The drive unit of a pallet truck hangs on a 20 mm steel plate that slides up and down two fixed Ø22 pillars. One sleeve at each pillar guides the plate.
- Two lined bushes, 22 x 25 x 30 mm, run on each pillar. Keep their pressure below 15 MPa.
- Braking puts 1.67 kN on each sleeve at floor level, 356 mm below the plate's underside.
- The plate rises 5 mm and drops 10 mm from its middle position. A fixed ledge lies 136 mm above the plate's underside in that position.
- Stay within 35 mm of the pillar's axis; a spring stands beside it.
- Both sleeves must end up parallel and in line with the pillars.
- 240 needed a year.

Bush pressure decides the length. The brake force acts far below the plate, so the lower bush carries it multiplied by the lever. At 128 mm long, the bush centres are 98 mm apart and the lower one takes 1.67 x 469 / 98 = 8 kN, or 12 MPa on 22 x 30 mm. A 100 mm sleeve would reach 16 MPa and fail the limit. With the plate right up, 128 mm still leaves 3 mm below the ledge.

The sleeve is bright S355 bar, which welds well into the plate, drilled through at 23 mm on the lathe. Its outside is Ø40, so a 7.5 mm wall stands round the bushes. One 25 mm bore runs the full length and seats both of them, so a single pass finishes both seats in line. Welding tilts the sleeves a little, and a reamer alone would follow the tilted holes. So after welding both sleeves are bored to 24.8 mm in one clamping of the plate, square to it and at the pillars' spacing, and then reamed to 25 H7. Leads of 0.5 mm at the ends start the bushes.

CAD program (build123d, mm):

```python
"""Guide sleeve. No force along the floor changes the wheel's load. The brake's 3.3 kN presses each lower bush with 8 kN, or 12 MPa.
z = 0 is the middle of the sleeve; its lower end, at z = -64, is flush with the plate's underside. The bore is drawn as finished after welding."""

from math import acos, sin, tan
from build123d import *

ADD = Mode.ADD
SLEEVE_D = 40
SLEEVE_BORE = 25
SLEEVE_LENGTH = 128


def chain(corners, closed):
    """Edges through corners (u, v) or (u, v, radius)."""
    points, runs = [Vector(c[0], c[1]) for c in corners], []
    for k, (p, c) in enumerate(zip(points, corners)):
        if len(c) < 3 or not c[2]:
            runs.append([p])
            continue
        a, b = (points[k - 1] - p).normalized(), (points[(k + 1) % len(points)] - p).normalized()
        half = acos(a.dot(b)) / 2
        runs.append([p + a * (c[2] / tan(half)), p + (a + b).normalized() * (c[2] / sin(half) - c[2]), p + b * (c[2] / tan(half))])
    edges = []
    for run, after in zip(runs, runs[1:] + runs[:1] * closed):
        if len(run) == 3:
            edges.append(Edge.make_three_point_arc(*run))
        if (after[0] - run[-1]).length > 1e-6:
            edges.append(Edge.make_line(run[-1], after[0]))
    return Wire(edges)


def upward(wire):
    face = Face(wire)
    return face if face.normal_at().Z > 0 else -face


def outline(*corners):
    return upward(chain(corners, True))


def spin(profile, mode=ADD, place=Location()):
    """Revolves a profile (radius, z) about the z axis of a place."""
    frame = Plane(place)
    revolve(place * (Plane.XZ * outline(*profile)), Axis(frame.origin, frame.z_dir), mode=mode)


def sleeve(outside, bore, length, lead=0.5):
    r, b, h = outside / 2, bore / 2, length / 2
    return [(b + lead, -h), (r - lead, -h), (r, lead - h), (r, h - lead), (r - lead, h), (b + lead, h), (b, h - lead), (b, lead - h)]


profile = sleeve(SLEEVE_D, SLEEVE_BORE, SLEEVE_LENGTH)

with BuildPart() as piece:
    spin(profile)

result = piece.part
```
